Design the stiff face used on both sides of a 0.365 mm core of film and adhesive; together they form the inner floor of a folding quadrotor arm. Measured from the craft's centre, a film hinge runs along y = 0 and carries a wall that folds up 110°. A second hinge crosses at x = 52 mm, is 15 mm long towards −y, and folds up to 70°. The floor is bonded to a base plate from x = 22 mm; the plate ends at x = 41 mm and its edge there is at y = −10.5 mm. Locating pins pass at (25, −6) and (35, −6) through 1.2 mm holes, and a stop block has 1 mm pegs at (48, −2.4) and (48, −5.6). Thrust of 0.25 N acts upwards at x = 86 mm. Yearly need: 80.

Two hinges, a base joint and a bending load set this outline. It is laser-cut from 0.3 mm phenolic laminate, together with the other tiles of its sheet, so that all the hinge gaps stay in register.

The long edge stops 0.9 mm from its hinge line and the end 0.5 mm from the cross hinge. With the core and both skins that leaves about 0.25 mm between neighbouring tiles at 110° and 70°. The corner where the hinges meet is cut back by 0.6 mm.

On the base the strip is 9.6 mm wide. The moment where it leaves the bonded area is 0.25 × 45 = 11 mN m, on a section modulus of 1.41 mm³, so about 8 MPa. Between x = 40.5 and 43 mm it widens to carry the full 15 mm hinge, with the outer corner rounded to 1.5 mm.

Four 1.2 mm holes take the pins and pegs.

CAD program (CadQuery, mm):

```python
"""Inner floor skin."""

import cadquery as cq

SKIN = 0.3
WIDE_GAP, NARROW_GAP = 0.9, 0.5  # from a hinge line to the skins, which stay 0.25 apart in folds of 110 and 70 degrees
RELIEF = 0.6  # off the tiles' corners at the vertex
KEY_HOLE = 1.2  # for the stop's pegs and for locating pins
VERTEX = 52  # where the cross hinge meets the long one
ARM_START = 22
FLOOR_W = 10.5
KNEE_W = 15
KNEE_START = 43
KNEE_RAMP = 2.5
STEP_R = 1.5
STOP_PEGS = [(-4, y) for y in (-2.4, -5.6)]  # from the vertex
ARM_PINS = [(x, -6) for x in (25, 35)]  # two pins hold each arm in line on the ground tile while it is stuck down


def near(point):
    return cq.selectors.NearestToPointSelector((*point, SKIN / 2))


def inner_floor():
    end = VERTEX - NARROW_GAP
    outline = [
        (ARM_START, -WIDE_GAP),
        (ARM_START, -FLOOR_W),
        (KNEE_START - KNEE_RAMP, -FLOOR_W),
        (KNEE_START, -KNEE_W),
        (end, -KNEE_W),
        (end, -WIDE_GAP),
    ]
    return (
        cq.Workplane("XY")
        .polyline(outline)
        .close()
        .extrude(SKIN)
        .edges(near((end, -WIDE_GAP)))
        .chamfer(RELIEF)
        .edges(near((KNEE_START, -KNEE_W)))
        .fillet(STEP_R)
        .faces(">Z")
        .workplane(origin=(0, 0, 0))
        .pushPoints([(VERTEX + x, y) for x, y in STOP_PEGS] + ARM_PINS)
        .hole(KEY_HOLE)
    )


result = inner_floor()
```
